Near the tool of a robot arm, a lit band shows people from every side what the arm is doing. Design that band. It sits in a groove between two aluminium parts that are screwed together until they touch. The groove's floor is a cylinder of Ø108, its side walls are 3.0 mm apart, and both parts are Ø113 outside. Six small lamps shine outward through windows, 10 mm wide, in the groove's floor.

The band must spread their light into an even glow. It must also keep dust and cleaning water out of the joint, because a circuit board lies behind it. It shouldn't stand proud, or straps will catch on it. It carries no load and doesn't move. The depot opens the joint now and then for repairs. We need 600 a year.

Light and sealing are both wanted in a groove 3 mm high, so one soft, translucent part does both. Opal silicone scatters the lamps' light and stays elastic when the joint is opened and closed again.

Six lamps behind windows can't make that glow even. The windows are 57 mm apart round the floor, with 47 mm of metal between them, and in opal silicone 2.5 mm deep the light dies out within about 10 mm to the side. People would see six bright patches with dark stretches between. The ring is therefore drawn for a flexible strip of lamps round the whole floor, at most 1 mm thick and 2.8 mm wide. Its lamps are no more than 2.5 mm apart, also where its ends meet, so about four on each side light every spot of the band. Its wires are led in through a window.

The strip and the room for it are asked of the designer of the two aluminium parts. Both grow from Ø113 to Ø115 outside, as wide as the wrist behind them, and the groove's floor stays at Ø108. The mould is made only once both are agreed, for on parts of Ø113 this ring would stand proud.

The ring is moulded 3.6 high. Closing the joint squeezes it by 0.3 at each face, or 17 %, and that makes the seal. Rubber keeps its volume, so the section must fit what the strip leaves of the groove: about 2.1 × 3.6 = 7.6 mm² goes into 2.5 × 3 = 7.5 mm². The free outside is therefore only Ø114.4, and the squeeze brings it out about flush with Ø115.

The bore is 108 + 2 × 1 = Ø110, so the ring lies on the strip and centres itself. Inside and outside lean by 0.1 mm over the height to let it out of the mould. At about 2 mm wide it is too narrow to cut cleanly from sheet with a steel-rule die, so it is pressed in a mould.

The model, in build123d:

```python
"""Light ring, drawn free. It is the joint's seal too, and is squeezed until the two aluminium parts meet."""

from build123d import *

HEAD_D = 115  # both aluminium parts, with room for the strip of lamps
LIGHT_T = 3
HEAD_LAND_D = 108
STRIP_T = 1  # the strip of lamps, which lies round the land under the ring
SQUEEZE = 0.3  # what the ring gives at each face when the joint is closed


def section(*corners):
    """A half section through corners (diameter, z). A third number chamfers that corner; a negative one rounds it."""
    with BuildSketch() as sketch:
        Polygon(*[(c[0] / 2, c[1]) for c in corners], align=None)
        for d, z, size in (c for c in corners if len(c) == 3):
            corner = sketch.vertices().sort_by_distance((d / 2, z, 0))[0]
            chamfer(corner, size) if size > 0 else fillet(corner, -size)
    return Plane.XZ * sketch.sketch


def spin(*corners, on=Plane.XY, mode=Mode.ADD):
    """Revolves a half section about the z axis of a plane."""
    revolve(on.location * section(*corners), Axis(on.origin, on.z_dir), mode=mode)


t, bore = LIGHT_T + 2 * SQUEEZE, HEAD_LAND_D + 2 * STRIP_T
with BuildPart() as light:
    spin((bore, 0), (HEAD_D - 0.6, 0), (HEAD_D - 0.8, t), (bore + 0.2, t))

result = light.part
```
